We need the shin tube for a modular leg, 400 a year. Its outside is the standard 30 mm. Take the lower end as datum.

The lower end stands on a floor in a split clamp with a 30.05 mm bore, 39.5 mm deep. Between 14.5 and 27 mm up, a band squeezes the clamp with 10 kN of tension. The upper end goes over a steel spigot 26.45 mm in diameter and 35 mm long, for good, and meets its shoulder 249 mm above the datum. A spring housing of 22 mm diameter hangs inside, down to 95.5 mm below that shoulder.

The tube carries 1000 N along its axis, 95 Nm of bending and 40 Nm of twist at each step. Weight matters.

The clamp settles the alloy, not the walking load. If the whole 10 kN reaches a 2 mm wall over 12.5 mm of height, it squeezes it with 10,000 / (2 x 12.5) = 400 MPa. That is beyond 6061-T6 and within 7075-T6.

I start from 30 x 2 mm tube, sawn and turned to 249 mm. Its 26 mm bore clears the housing by 2 mm all round. At the top it is bored to 26.4 mm for 36 mm, which gives the spigot 0.05 mm of interference and 1 mm to spare at its end. The wall there is 1.8 mm, and 95 Nm bends it with about 90 MPa.

A small chamfer at the lower end leads it into the clamp, and another in the upper bore starts it over the spigot.

CAD program (CadQuery, mm):

```python
"""Tube."""

import cadquery as cq

ANKLE_Z = 62  # height over the floor of the ankle coupling's centre
KNEE_Z = 377.5  # height over the floor of the knee's lower axles
RIM = 16.5  # from a coupling's centre to the near end of the clamp or of the spigot's piece
TUBE_D, TUBE_WALL = 30, 2
CLAMP_Z = ANKLE_Z + RIM
CLAMP_FLOOR = 18
LOWER_DOME = 3  # centre of the knee's lower coupling, over those axles
RECEIVER_Z = KNEE_Z + LOWER_DOME - RIM
RECEIVER_H = 18.5
SPIGOT_D = 26.4
SPIGOT_L = 35
TUBE_Z = CLAMP_Z + CLAMP_FLOOR
TUBE_L = RECEIVER_Z - RECEIVER_H - TUBE_Z
TUBE_OUTSIDE = [(TUBE_D - 1, 0), (TUBE_D, 0.5), (TUBE_D, TUBE_L)]
TUBE_SEAT = [(SPIGOT_D + 0.6, TUBE_L), (SPIGOT_D, TUBE_L - 0.3), (SPIGOT_D, TUBE_L - SPIGOT_L - 1), (TUBE_D - 2 * TUBE_WALL, TUBE_L - SPIGOT_L - 2)]
SIDE = "XZ"  # sketches of the side view; its normal points to -y

profile = TUBE_OUTSIDE + TUBE_SEAT + [(TUBE_D - 2 * TUBE_WALL, 0)]

tube = (
    cq.Workplane(SIDE)
    .polyline([(d / 2, z) for d, z in profile])
    .close()
    .revolve(360, (0, 0, 0), (0, 1, 0))
)

result = tube
```
